A robot's battery comes out through its rear wall, fixed to a hatch. The joint between hatch and wall must keep out rain and splashed mud, and it is opened at every battery change.

The hatch has a flat recess, 151 × 98 mm with 7 mm corners and 1.6 mm deep. Around it four M5 screws pull hatch and wall together metal to metal, so the recess is all the height you get. The wall's opening is 134 × 86 mm with 7 mm corners. It is centred across the recess, and its lower edge lies 5.5 mm above the recess's lower edge. The battery's case, 132 × 84 mm, passes through and must not catch. The gasket stays on the hatch when that comes off. Grease from gloves will get on it. Twenty a year, plus spares.

Metal stops the hatch, so the gasket's thickness alone sets the squeeze. I take 2 mm sheet in the 1.6 mm recess. It is pressed by a fifth every time, however hard the screws are turned, as long as the squeezed rubber has room to spread.

The inside follows the wall's opening, 134 × 86 mm, and so stays 1 mm clear of the battery's case. The outline is 142 × 94 mm with 11 mm corners, which leaves an even band of 4 mm round the opening. The recess's edge is 4.5 mm away at the sides, 2.5 mm at the top and 1.5 mm at the bottom.

A ring that fills the recess to within 0.5 mm is too wide: its band is 8 mm at the sides. Rubber keeps its volume: there the squeeze pushes out 8 × 0.4 = 3.2 mm² of its section, and the gaps to the recess's edge and to the battery's case hold only (0.5 + 1) × 1.6 = 2.4 mm². The rest is forced in between case and wall, or keeps the hatch off the wall. The 4 mm band pushes out 4 × 0.4 = 1.6 mm², and even at the bottom it has (1.5 + 1) × 1.6 = 4 mm² to go to.

NBR stands grease. The ring is laser-cut in one piece from sheet, so it has no joint to leak, and spares need no die. It is glued to the hatch, not to the wall. Spacers in the recess, 4.5 mm at the sides and 1.5 mm below, hold it in place until the glue has set.

The part in FreeCAD (millimetres):

```python
"""Hatch gasket, unsqueezed, in the robot's coordinates: x to the rear, z up. The wall's outer face is at x = 728, the recess's lower edge at z = 75.5, and y = 0 is the middle of its width."""

import FreeCAD as App
import Part
from FreeCAD import Vector

BACK_X = 728
GASKET_T, GASKET_ROOM = 2, 1.6  # squeezed by a fifth
BATTERY = ((452, BACK_X + GASKET_ROOM), (-66, 66), (82, 166))  # slides out through the rear wall
BAND = 4  # round the wall's opening; above 5.2 the squeezed rubber has no room at the bottom


def both(a):
    return -a, a


def slab(x, y, z, r):
    """A box between limits, its edges along one axis rounded."""
    box = Part.makeBox(x[1] - x[0], y[1] - y[0], z[1] - z[0], Vector(x[0], y[0], z[0]))
    edges = [e for e in box.Edges if e.BoundBox.XLength > (x[1] - x[0]) / 2]
    return box.makeFillet(r, edges)


def battery_way(span, play):
    return slab(span, both(BATTERY[1][1] + play), (BATTERY[2][0] - play, BATTERY[2][1] + play), 6 + play)


span = (BACK_X + GASKET_ROOM - GASKET_T, BACK_X + GASKET_ROOM)
gasket = battery_way(span, 1 + BAND).cut(battery_way(span, 1))

result = gasket
Part.show(result)
```
